- It reaches back from a lift carriage's upper crossmember and carries a short tower, through which a hydraulic ram raises the carriage.
- Datum: the crossmember's rear face, 57.15 mm high, and its top edge.
- The tower is a 44.45 mm square hollow tube, standing with its foot level with the crossmember's top. Its centre is 112.6 mm behind the datum.
- The ram's axis is 181.6 mm behind the datum. It pushes up with 3.9 kN at most, when the relief valve opens.
- The cylinder's head begins 158 mm behind the datum, and the arm passes in front of it on every lift.
- Used in wet, unheated stores.
- 400 a year.

The ram's push bends the arm most at the crossmember: 3.9 kN × 181.6 mm = 708 Nm. A sawn S355 box section 44.45 mm wide and 50.8 mm high, with 6.35 mm walls, sees less than 60 MPa there.

Its width equals the tower's, so the tower's side walls stand directly on the arm's. Its top lies level with the crossmember's, and its lower height leaves about 6 mm of the crossmember's rounded lower edge for the bottom weld.

The arm is 139.8 mm long. That is 5 mm past the tower's rear wall, for the weld, and still 18 mm short of the cylinder's head.

Hot-dip galvanizing suits the wet store. The tower would trap air on a closed wall, so a 20 mm hole in the arm's top wall opens into it. The arm's own rear end stays open and drains both when it hangs lowest.

The arm's front end is not yet right for the bath: the crossmember's rear wall is still closed and shuts it. With the open end low, air stays there and leaves the steel bare; with the open end high, zinc stays there. The crossmember's designer is therefore asked for a 20 mm hole through the rear wall, 25.4 mm below its top edge and in line with the arm's middle, drilled before the arm is welded on. The arm's bore, 31.75 mm wide and 38.1 mm high, leaves that hole clear, so that the arm also vents and drains through the crossmember's own zinc holes.

The model, in OpenSCAD:

```openscad
// Arm. Z runs rearward from the crossmember's rear face; Y points up, from 25.4 mm below the crossmember's top edge.

$fn = 96;

VENT = 10;
HEAVY_WALL = 6.35;  // the box section's wall
HEAVY_CORNER = 7;   // and outer corner radius
CROSS_D = 50.8;
COLUMN = 44.45;
ARM_H = 50.8;
TOWER_Y = 138;
ARM_L = TOWER_Y + COLUMN / 2 + 5 - CROSS_D / 2;

w = COLUMN;
h = ARM_H;
length = ARM_L;
wall = HEAVY_WALL;
r = HEAVY_CORNER;
eps = 0.01;

module rounded_rect(x, y, radius) {
    offset(r = radius)
        square([x - 2 * radius, y - 2 * radius], center = true);
}

// its front end still needs a 20 mm zinc hole in the crossmember's rear wall
module bore() {
    translate([0, 0, -eps])
        linear_extrude(height = length + 2 * eps)
            rounded_rect(w - 2 * wall, h - 2 * wall, r - wall);
}

module vent() {
    translate([0, ARM_H / 2 + eps, TOWER_Y - CROSS_D / 2])
        rotate([90, 0, 0])
            cylinder(r = VENT, h = HEAVY_WALL + 1 + eps);
}

difference() {
    linear_extrude(height = length)
        rounded_rect(w, h, r);
    bore();
    vent();
}
```
